- Ties the tops of a delivery robot's four posts and carries what sits under its lid. Places are from the robot's centre: side (+ to the right, seen from the front) / ahead (+) or behind (−), in mm.
- Posts, M6 from above: ±168/+80, ±110/−220.
- Side panels' tabs, M4 from above: ±181 at +140, 0 and −140.
- Light, M4 from above: 0/+186, ±146/+182. Its wall limits the plate to +211, and bends back round both corners, 166 to each side, as far as +178.
- Lid: studs at ±126/+186, neck 6, head 10, locking by a 10 mm slide forward; M4 screws from below at ±160/−185, ±60/−220.
- Computer board, M3 from above: 136 × 92 holes about 0/−96, raised 5.
- Speaker, M3 from below: 42 × 42 holes about 70/−178.
- Cables: 25 mm bushing for 3 mm sheet at 0/−185.
- Panels' inside: 197 to each side, 242 behind.
- Sideways push of 135 N at the lid. 1,500 a year.

Everything here mounts at one level, so a flat plate does the job: 3 mm aluminium, laser cut, with no folds. All holes come from one cut, which keeps posts, lid and panels in line with each other. The thickness also suits the cable bushing.

- The outline runs 190 mm to each side and 235 mm behind, 7 mm clear of the panels. Ahead it narrows and ends at 208 mm, 3 mm behind the light's wall.
- Two keyholes take the lid's front studs: an 11 mm hole for the head, then a 6.4 mm slot reaching 10 mm forward. The lid's front is held without any screw there.
- Pressed-in M4 nuts hold the panels' tabs and the light, since nobody can reach a loose nut below. Pressed-in standoffs raise the computer board.
- A 42 mm hole opens below the speaker. A further opening of 220 × 160 mm lies under the screen.
- The 135 N push is shared by four M6 screws, about 34 N each if it meets their middle, 70 mm behind the robot's centre. At the front of the lid's straight side, 240 mm ahead of that middle, it also turns the plate with 32 N m, and a front screw takes about 70 N. Clamped with 5 kN, each screw grips 750 N at a friction of 0.15, so the joint holds.

The model, in CadQuery:

```python
"""Top plate, drawn in its place: ahead is -y, x runs to the right as seen from the front, and z counts from the floor."""

import cadquery as cq

WIDTH, DEPTH, CORNER = 400, 490, 75
END = DEPTH / 2
CORNER_Y = END - CORNER
PLATE = 3
DECK_INSET = 10
TOP_Z = 909
FRONT_POST = (168, -80)
REAR_POST = (110, 220)
TRUNK = (0, 185)
TRUNK_HOLE = 25
HEAD_Y = 96
TOP_INSET = 37
STUD = (6, 10, 2)
LID_SLIDE = 10
SPEAKER, SPEAKER_AT = 50, (70, 178)


def pair(x, y):
    """A place on the right and its twin on the left."""
    return [(-x, y), (x, y)]


def four(dx, dy, x=0, y=0):
    """The corners of a pattern of dx by dy about x, y."""
    return [(x + i * dx / 2, y + j * dy / 2) for j in (-1, 1) for i in (-1, 1)]


CLEAR = {2.2: 2.5, 2.9: 3.2, 3: 3.4, 4: 4.5, 5: 5.5, 6: 6.6}
CLINCH_HOLE, STANDOFF_HOLE = {4: 5.4, 5: 6.4}, 4.2
POSTS = pair(*FRONT_POST) + pair(*REAR_POST)
TAB_X = 181
TAB_Y = (-140, 0, 140)
BAND_SCREWS = [(0, -186)] + pair(146, -182)
LID_STUDS, LID_SCREWS = pair(126, -186), pair(160, 185) + pair(60, 220)
HEAD_HOLES = four(136, 92)
SPEAKER_SCREWS = four(42, 42, *SPEAKER_AT)
TAB_SCREWS = [(s * TAB_X, y) for s in (-1, 1) for y in TAB_Y]


def slab(x, y, radius=0):
    """A piece of the plate's thickness between the two x and the two y."""
    body = (
        cq.Workplane("XY", origin=(x[0], y[0], TOP_Z - PLATE))
        .box(x[1] - x[0], y[1] - y[0], PLATE, centered=False)
    )
    return body.edges("|Z").fillet(radius) if radius else body


def plan(inset=0):
    """The robot's footprint, so far inside its skin."""
    x, y = WIDTH / 2 - inset, END - inset
    return slab((-x, x), (-y, y), CORNER - inset)


plate = (
    plan(DECK_INSET)
    .cut(slab((-WIDTH / 2, WIDTH / 2), (-END, -CORNER_Y)))
    .union(plan(TOP_INSET))
    .cut(slab((-110, 110), (-150, 10), 20))
)

result = (
    plate.faces(">Z").workplane(origin=(0, 0, TOP_Z))
    .pushPoints(POSTS).hole(CLEAR[6])
    .pushPoints(LID_SCREWS).hole(CLEAR[4])
    # keyholes for the lid's front, so that all its screws lie at the back, inside the rear panel
    .pushPoints([(x, y + LID_SLIDE) for x, y in LID_STUDS]).hole(STUD[1] + 1)
    .pushPoints([(x, y + LID_SLIDE / 2) for x, y in LID_STUDS])
    .slot2D(LID_SLIDE + STUD[0] + 1, STUD[0] + 0.4, 90).cutThruAll()
    .pushPoints(TAB_SCREWS + BAND_SCREWS).hole(CLINCH_HOLE[4])
    .pushPoints([(x, HEAD_Y + y) for x, y in HEAD_HOLES]).hole(STANDOFF_HOLE)
    .pushPoints(SPEAKER_SCREWS).hole(CLEAR[3])
    .pushPoints([SPEAKER_AT]).hole(SPEAKER - 8)
    .pushPoints([TRUNK]).hole(TRUNK_HOLE)
)
```
